Six small supports hold the plastic rear cover of an indoor robot off its steel frame, which makes 1,200 a year. Each one spans the 15 mm between the flat rear face of a 25 mm square steel tube with 2 mm walls and the inside of the cover. The cover is 3 mm thick, has a 5 mm hole at each support, and is taken off from behind for service with M4 x 12 screws. Someone who leans on the robot may push the cover sideways with 100 N at one support.

The support becomes part of the frame, so that only the screw comes loose when the cover does. I turn it from 12 mm S235 bar, which welds well to the tube, and part it off at the 15 mm gap.

The free end has an M4 thread 11 mm deep. An M4 x 12 screw passes 3 mm of cover and enters by 9 mm. The last 4 mm by the tube stay solid, which keeps the thread clear of the weld.

A side push of 100 N at 15 mm gives 1,500 N mm at the foot. With a section modulus of 170 mm³ there, that is 9 MPa.

The 12 mm end backs the cover all round its 5 mm hole, and its edge has a 0.5 mm chamfer. It is coated with the welded frame.

CAD program (CadQuery, mm):

```python
"""Cover boss."""

import cadquery as cq

HOUSE_Y = (60, 226)
HOUSE_WALL = 3
TUBE = 25
FRAME_Y = 195.5  # the tube's middle
BOSS_D, BOSS_THREAD = 12, 11  # welded on the tube, for the rear cover

SPINE_Y = FRAME_Y + TUBE / 2  # the tube's rear face
COVER_IN = HOUSE_Y[1] - HOUSE_WALL
BOSS_L = COVER_IN - SPINE_Y

boss = (
    cq.Workplane("XY")
    .circle(BOSS_D / 2)
    .extrude(BOSS_L)
    .faces(">Z")
    .edges()
    .chamfer(0.5)
    .faces(">Z")
    .workplane()
    .hole(4, BOSS_THREAD)
)

result = boss
```
